- Hollow pivot stub on the far side of a robot wrist; a drive shaft turns inside it at up to 7,200 rpm.
- Datum: wrist centre, y outward along the pitch axis.
- Wrist housing: face at y 61 with a 28 mm pilot bore and four M4 threads, 8 mm deep, at radius 20 (60°, 120°, 240°, 300°).
- Outer bearing 50 × 65 × 7 mm at y 63 to 70, held in the forearm.
- The shaft's two bearings, 10 × 22 × 6 mm, start at y 63.5 and y 74. A ground 4.5 mm ring parts their inner races.
- A belt pulley turns from y 81 outward.
- Radial load up to about 0.9 kN, when the roll drive peaks at 110 N m.
- It is fitted from outside, through the forearm's bearing seat.
- Make 300 a year.

Three bearings share one axis here, so all their seats belong on one turned piece, ground afterwards. C45 steel holds a ground seat well and leaves enough metal between the bores.

A 28 mm pilot, 3 mm long, centres the stub in the housing. The 50 mm seat runs out to y 70, where a 55 mm flange backs the bearing's inner ring. The flange ends at y 80, 1 mm short of the pulley.

Inside, a land 4.5 mm wide parts the small bearings' outer rings. It matches the ring between the inner races, so its faces are held to 0.02 mm; otherwise the bearings would be loaded against each other.

The four M4 screws pass between the 22 mm bore and the 50 mm seat, with 2.75 mm of metal outside each. Their heads are sunk 5 mm, clear of the pulley, and M4 × 20 screws reach 6 mm into the housing.

The model, in build123d:

```python
"""Trunnion, turned about z: z = 0 is the wrist centre, and z is the brief's y."""

import math
from typing import NamedTuple
from build123d import *

X, Y, Z = Vector(1, 0, 0), Vector(0, 1, 0), Vector(0, 0, 1)
LEAD = 0.5
PLAY = 0.02
TIGHT = 0.01
PITCH = {3: 0.5, 4: 0.7, 5: 0.8, 6: 1, 8: 1.25, 10: 1.5, 12: 1.75}
CLEAR = {3: 3.4, 4: 4.5, 5: 5.5, 6: 6.6, 8: 9, 10: 11, 12: 13.5}
SEAT = {3: 6.5, 4: 8, 5: 10, 6: 11, 8: 15}
DRILL_POINT = 0.3  # of the diameter, at 118 degrees


class Holes(NamedTuple):
    """Holes from the points at, on a face that looks along out. A tapped one is drilled 3 pitches past its thread."""
    name: str
    at: list
    out: Vector
    d: float
    depth: float
    kind: str = "drilled"  # or tapped, reamed
    seat: tuple = None  # counterbore: diameter, depth
    pitch: float = None

    def drill(self):
        """The drill's diameter and the depth of its shoulder."""
        if self.kind == "tapped":
            pitch = self.pitch or PITCH[self.d]
            return round(self.d - pitch + 0.001, 1), self.depth + 3 * pitch
        return (round(self.d - 0.2, 1), self.depth + 1) if self.kind == "reamed" else (self.d, self.depth)

    def solids(self):
        d, depth = self.drill()
        steps = [(self.seat[0] / 2, 0), (self.seat[0] / 2, -self.seat[1]), (self.d / 2, -self.seat[1])] if self.seat else [(self.d / 2, 0)]
        steps += [(self.d / 2, -self.depth)] + ([(d / 2, -self.depth), (d / 2, -depth)] if d != self.d else [])
        steps = [*steps[1:], (0, -depth - DRILL_POINT * d)] if depth else [steps[1], (0, steps[1][1])]  # no depth: the flat-bottomed seat alone
        tool = turned([(0, 1), (steps[0][0], 1), *steps])
        return [tool.moved(seated(p, self.out)) for p in self.at]


def cut(*features):
    for feature in features:
        add(feature.solids(), mode=Mode.SUBTRACT)


def through(name, at, out, size, wall, sunk=0):
    """Clearance holes for cap screws through a wall, counterbored if their heads are sunk."""
    return Holes(name, list(at), out, CLEAR[size], wall + 0.5, seat=(SEAT[size], sunk) if sunk else None)


def seated(at, out, x=None):
    """The place whose z looks along out from the point at."""
    return Plane(at, x_dir=x or (Y if abs(out.X) > 0.9 else X), z_dir=out).location


def polar(r, degrees):
    return r * math.cos(math.radians(degrees)), r * math.sin(math.radians(degrees))


def turned(profile):
    """A profile of (radius, z) corners, revolved about z. A third number rounds that corner."""
    face = Face(Wire.make_polygon([(p[0], 0, p[1]) for p in profile]))
    for r, z, radius in (p for p in profile if len(p) == 3):
        face = face.fillet_2d(radius, [face.vertices().sort_by_distance((r, 0, z))[0]])
    return Solid.revolve(face, 360, Axis.Z)


CHEEK_IN = 63
EAR_Y = (23, 61)
RING_MODULE = 1
RING_TEETH = (25, 60)
TRANSFER_Y = RING_MODULE * sum(RING_TEETH) / 2
BEVEL_BACK = 21
TRUNNION_BEARING, TRUNNION_END, TRUNNION_FLANGE, TRUNNION_PILOT = (50, 65, 7), 80, 55, (28, 3)
TRUNNION_SCREWS = [polar(20, angle) for angle in (60, 120, 240, 300)]
BEVEL_BEARING, BEVEL_BEARING_Y = (10, 22, 6), (TRANSFER_Y + BEVEL_BACK, 74)  # 6900


def broken(profile, by=LEAD):
    """An anticlockwise profile with its outside corners chamfered."""
    out = []
    for a, b, c in zip(profile[-1:] + profile, profile, profile[1:] + profile[:1]):
        u, v = Vector(b) - Vector(a), Vector(c) - Vector(b)
        square = b[0] > 0 and u.normalized().cross(v.normalized()).Z > 0.9 and min(u.length, v.length) > 2.5 * by
        out += [tuple(p)[:2] for p in (Vector(b) - u.normalized() * by, Vector(b) + v.normalized() * by)] if square else [b]
    return out


def seat_r(bearing):
    return (bearing[0] + TIGHT) / 2


TRUNNION_FOOT, TRUNNION_SHOULDER, TRUNNION_LAND = EAR_Y[1] - TRUNNION_PILOT[1], CHEEK_IN + TRUNNION_BEARING[2], (BEVEL_BEARING_Y[0] + BEVEL_BEARING[2],
        BEVEL_BEARING_Y[1])
TRUNNION_BORE = (BEVEL_BEARING[1] + PLAY) / 2
TRUNNION_PROFILE = broken([(TRUNNION_BORE, TRUNNION_FOOT), ((TRUNNION_PILOT[0] - PLAY) / 2, TRUNNION_FOOT), ((TRUNNION_PILOT[0] - PLAY) / 2, EAR_Y[1]),
                           (seat_r(TRUNNION_BEARING), EAR_Y[1]),
                           (seat_r(TRUNNION_BEARING), TRUNNION_SHOULDER), (TRUNNION_FLANGE / 2, TRUNNION_SHOULDER), (TRUNNION_FLANGE / 2, TRUNNION_END),
                           (TRUNNION_BORE, TRUNNION_END),
                           (TRUNNION_BORE, TRUNNION_LAND[1]), (TRUNNION_BORE - 1.5, TRUNNION_LAND[1]), (TRUNNION_BORE - 1.5, TRUNNION_LAND[0]),
                           (TRUNNION_BORE, TRUNNION_LAND[0])], 0.3)
TRUNNION_HOLES = through("screws", [Vector(*p, TRUNNION_END) for p in TRUNNION_SCREWS], Z, 4, TRUNNION_END - EAR_Y[1], 5)

with BuildPart() as part:
    add(turned(TRUNNION_PROFILE))
    cut(TRUNNION_HOLES)

result = part.part
```
